A sliding contact for the parking switch of a wiper gearbox, fixed under the lid and rubbing on the turning wheel below.

- It is fixed to a plastic pad 10 mm long and 4 mm wide. The pad's face is 8.2 mm above the wheel's track.
- It must touch the track 23.5 mm from the pad's outer end, measured along the pad.
- Two of these lie side by side, 6.5 mm apart, and must never touch.
- The track is flat brass, set flush in plastic. Small steps at its edges must not catch the finger.
- Height varies by a few tenths of a millimetre with moulding and wear. The pressure should change little with it.
- A lead is welded on near the pad.
- Greased air, −30 to +80 °C, 1 million turns. 200,000 a year.

It has to be spring and conductor at once, so it is stamped and bent from phosphor bronze strip, 0.3 mm thick. At 4 mm wide it leaves 2.5 mm to its neighbour.

The first 10 mm lie flat on the pad, with two 2.4 mm holes for plastic pegs that are staked over. Two pegs stop it turning. Just past the pad the strip slopes down at 40°, which the track presses back to about 33°, and it meets the track at a rounded knee. The last 2 mm turn up again, so the knee rides over a step and no edge digs in.

The sloping part is 14.9 mm long. Its stiffness is 3 × 110,000 × 0.009 / 14.9³, about 0.9 N/mm, so 0.3 mm of wear or moulding error changes the force by only about 0.3 N. Both bends have a 1 mm inside radius, over three times the thickness, which hard strip takes without cracking.

The program draws the finger free, before the lid is closed. Bent only 33° at the pad, it would have its knee just 8.2 mm below the pad and touch the track with no force, and the first wear would part them. So the bend at the pad is 40°. The free knee hangs 14.9 × (sin 40° − sin 33°), about 1.5 mm, lower and presses with about 1.3 N, of which 0.3 mm of wear leaves 1 N. As the track presses it up, the knee also moves out by 14.9 × (cos 33° − cos 40°), about 1.1 mm, to its place 23.5 mm along. At the pad's edge this bends the strip to 1.3 × 13.5 / 0.06, about 290 N/mm², which hard phosphor bronze bears.

CAD program (CadQuery, mm):

```python
"""Park finger, drawn free. The track presses it back by 7 degrees."""

from math import cos, radians, sin, tan
import cadquery as cq

CASE_RIM = 14
WHEEL_FACE = 12
STAKE_D = 2.4
GASKET_GAP = 1.7
FINGER_T, FINGER_WIDTH, FINGER_ROOT, FINGER_SLOPE, FINGER_BEND_R, FINGER_TIP = 0.3, 4, 11, 33, 1, 2
FINGER_PEGS = (2.5, 7)
FINGER_PAD = 1.5
FINGER_FREE = 7  # degrees that it is bent further at the pad than it sits
COVER_Z = CASE_RIM + GASKET_GAP
FINGER_DROP = COVER_Z - FINGER_PAD - WHEEL_FACE / 2
FINGER_FALL, FINGER_RISE = radians(FINGER_SLOPE + FINGER_FREE), radians(FINGER_SLOPE - FINGER_FREE)  # before and after the free knee


def finger_line():
    """The middle of a free park finger's strip, from its root to its turned-up tip."""
    slope, r = radians(FINGER_SLOPE), FINGER_BEND_R + FINGER_T / 2
    drop = FINGER_DROP - FINGER_T + r * (1 / cos(slope) - 1)
    length = drop / sin(slope)  # reaches the track when the finger sits at its slope
    knee = (FINGER_ROOT + length * cos(FINGER_FALL), -FINGER_T / 2 - length * sin(FINGER_FALL))
    return [(0, -FINGER_T / 2), (FINGER_ROOT, -FINGER_T / 2), knee, (knee[0] + FINGER_TIP * cos(FINGER_RISE), knee[1] + FINGER_TIP * sin(FINGER_RISE))]


# Steps from the middle line to the strip's upper face, at each corner
slope, free, half = radians(FINGER_SLOPE), radians(FINGER_FREE), FINGER_T / 2
steps = [
    (0, half),
    (half * tan(FINGER_FALL / 2), half),
    (half * sin(free) / cos(slope), half * cos(free) / cos(slope)),
    (-half * sin(FINGER_RISE), half * cos(FINGER_RISE)),
]
upper = [(x + dx, z + dz) for (x, z), (dx, dz) in zip(finger_line(), steps)]
lower = [(x - dx, z - dz) for (x, z), (dx, dz) in zip(finger_line(), steps)]

finger = cq.Workplane("XZ").polyline(upper + lower[::-1]).close().extrude(FINGER_WIDTH / 2, both=True)

# The bends, inside and outside
for (x, z), radius in (
    (lower[1], FINGER_BEND_R),
    (upper[1], FINGER_BEND_R + FINGER_T),
    (upper[2], FINGER_BEND_R),
    (lower[2], FINGER_BEND_R + FINGER_T),
):
    finger = finger.edges("|Y").edges(cq.selectors.NearestToPointSelector((x, 0, z))).fillet(radius)

result = (
    finger.copyWorkplane(cq.Workplane("XY"))
    .pushPoints([(x, 0) for x in FINGER_PEGS])
    .hole(STAKE_D)
)
```
